A small robot waves and carries light props with this arm. One design should serve both shoulders, so we need 100 a year.

The shoulder servo's horn is the only mount. Count from the body's outermost side face, flush with the servo's gear deck, outward along the shaft. The horn ends at 8.5 mm; its last 2 mm are 15 mm across with flats 11 apart. It has two holes for 2.2 mm tapping screws, 11 apart, and an M3 screw runs through its centre into the shaft. All the screws come from outside.

The arm swings 90° up and down from straight ahead. Its tips may reach 90 mm from the shaft, and nothing may stand more than 33 mm out from the body, screw heads included.

The hand holds a 20 g prop on a stick up to 15 mm thick. If the arm jams, the servo gives 0.54 N m. It is used indoors, by children.

A fixed open jaw saves another motor, but it doesn't clamp: the stick needs a tie, or it slides out when the arm points down. The jaw is 17 mm wide for the 15 mm stick, in a claw 32 mm across, and its tips are 72 mm from the shaft. The jaw's centre is 61 mm out, where the prop's moment is 0.02 x 9.81 x 61 mm = 0.012 N m. A jammed arm pushes there with 0.54 / 0.061 = 9 N.

The blade is 20 mm wide and 5 thick. A conical hub, 5.6 mm high, gives depth for the horn's 2 mm seat, whose flats clock the arm. The two small screws are sunk from the outer face and leave 2 mm of plastic under their heads. They have 0.15 mm of play a side in their holes, and the flats 0.2, so if a jam makes the horn slip, the screws stop it first. Each then takes 0.54 / 0.011 = 49 N, or 11 MPa on 2 x 2.2 mm of plastic, which PLA bears.

The shape is symmetrical about its length, so the same piece fits left and right. It is printed in PLA with the blade flat on the bed and the hub up. The layers lie in the plane in which the arm pushes.

The model, in CadQuery:

```python
"""Arm. The outer face is z = 0; the hub points up, and the blade along x."""

import cadquery as cq

SEAM = 0.3  # chamfer round the mouth of the horn's seat
M3_HOLE = 3.4
SMALL_HOLE, SMALL_HEAD_HOLE = 2.5, 4.6  # for ST2.2 screws
HORN_D = 15.0
HORN_T = 2.0
HORN_W = 11.0
HORN_PITCH = 11.0
HORN_SEAT_D, HORN_SEAT_W = HORN_D + 0.4, HORN_W + 0.4
HORN_GRIP = 2.0  # print under the heads of the horn screws
BLADE_W, BLADE_T = 20.0, 5.0
CLAW_X, CLAW_R, JAW_W, THROAT_X, CLAW_TIP = 58.5, 16.0, 17.0, 61.0, 1.0
HUB_D, HUB_TOP_D, HUB_H = 19.6, 17.6, 5.6
HORN_HOLES = [(-HORN_PITCH / 2, 0), (HORN_PITCH / 2, 0)]


def horn_seat():
    """A horn's outline with its play; the flanks clock it."""
    return cq.Sketch().circle(HORN_SEAT_D / 2).rect(2 * HORN_SEAT_D, HORN_SEAT_W, mode="i")


blade = (
    cq.Sketch()
    .push([(CLAW_X / 2, 0)])
    .slot(CLAW_X, BLADE_W)
    .reset()
    .push([(CLAW_X, 0)])
    .circle(CLAW_R)
    .reset()
    .push([(THROAT_X + CLAW_R, 0)])
    .slot(2 * CLAW_R, JAW_W, mode="s")
    .reset()
    .clean()
    .vertices(">X")
    .chamfer(CLAW_TIP)
    .reset()
)
hub = cq.Solid.makeCone(HUB_D / 2, HUB_TOP_D / 2, HUB_H, cq.Vector(0, 0, BLADE_T))
arm = cq.Workplane("XY").placeSketch(blade).extrude(BLADE_T).union(cq.Workplane(obj=hub))

# Recess and screw holes for the horn, which lies across the blade
seat = (
    cq.Workplane("XY")
    .workplane(offset=BLADE_T + HUB_H)
    .placeSketch(horn_seat().moved(cq.Location((0, 0, 0), (0, 0, 1), 90)))
    .extrude(-HORN_T)
)
arm = arm.cut(seat)
arm = arm.newObject(arm.faces(">Z").val().innerWires()[0].Edges()).chamfer(SEAM)
arm = (
    arm.copyWorkplane(cq.Workplane(cq.Plane((0, 0, 0), (0, 1, 0), (0, 0, -1))))
    .pushPoints([(0, 0)])
    .hole(M3_HOLE, BLADE_T + HUB_H)
    .pushPoints(HORN_HOLES)
    .cboreHole(SMALL_HOLE, SMALL_HEAD_HOLE, BLADE_T + HUB_H - HORN_T - HORN_GRIP, BLADE_T + HUB_H)
)

result = arm
```
